Round each lower stud of a three-pole circuit breaker sit two ring coils, one that powers the trip unit and one that measures the current. Both are wound on the same ring-shaped former, which is to be designed.

- Supply coil: 4000 turns of 0.4 mm wire, building up 4 mm on every side. It encloses a steel ring of 76 mm bore, 78.4 mm outside and 3.2 mm width, which is laid in before winding.
- Measuring coil: 3000 turns of 0.2 mm wire, building up 1.5 mm on every side. It must have no iron, so that its signal stays proportional to the current.
- The two wound coils lie face to face in a case with 26 mm of length inside, between a tube of 60.5 mm and, at the lid's lip, a wall of 99.4 mm diameter.
- On the outer rim, each winding leaves 4 mm free between its first and last turns.
- The supply winding reaches 120 °C.
- Six per breaker, 24,000 a year.

One moulding serves both coils: a ring with an open trough, which holds the steel core in the supply coil and stays empty in the measuring coil. Glass-filled PBT is not magnetic and stands the 120 °C.

- Width: the windings take 2 × 4 + 2 × 1.5 = 11 mm of the 26 mm, which leaves 7.5 mm for each former.
- Diameters: with a bore of 70 mm and an outside of 90 mm, the supply coil ends up at 62 and 98 mm, inside the limits of 60.5 and 99.4 mm.
- Trough: 2 mm walls and floor leave it 6 mm wide at the mouth and 5.5 mm deep, so the 3.2 mm core lies below the rim and the wire passes over it.

All walls lean 1° for release, inside and outside alike, so they stay 2 mm thick. The trough's floor corners are rounded 0.8 mm. The gate sits on the outer rim in the winding's 4 mm gap, where its vestige cannot cut into the enamel. The four edges that the wire bends round, at the bore and the outside of both faces, are rounded 0.5 mm: sharp edges can cut the enamel and short the turns. The mould parts where the roundings at the trough's mouth meet the walls. The wire crosses that line too, so the mouldings must be wound free of flash.

CAD program (CadQuery, mm):

```python
"""Coil former."""

import math

import cadquery as cq

SENSOR_WALL = 2
FORMER_BORE = 70
FORMER_OUTSIDE = 90
FORMER_W = 7.5
DRAFT = 1
EDGE_ROUNDING = 0.5  # where the wire bends round the former


def drafted_ring(outside, bore, depth):
    """A ring standing on XY, with walls that lean in."""
    lean = depth * math.tan(math.radians(DRAFT))
    return (
        cq.Workplane("XZ")
        .polyline([
            (bore / 2, 0),
            (outside / 2, 0),
            (outside / 2 - lean, depth),
            (bore / 2 + lean, depth),
        ])
        .close()
        .revolve(360, (0, 0, 0), (0, 1, 0))
    )


channel = (
    drafted_ring(
        FORMER_OUTSIDE - 2 * SENSOR_WALL,
        FORMER_BORE + 2 * SENSOR_WALL,
        FORMER_W - SENSOR_WALL,
    )
    .faces(">Z")
    .edges("%CIRCLE")
    .fillet(0.8)
)

result = (
    drafted_ring(FORMER_OUTSIDE, FORMER_BORE, FORMER_W)
    .edges("%CIRCLE")
    .fillet(EDGE_ROUNDING)
    .cut(channel)
)
```
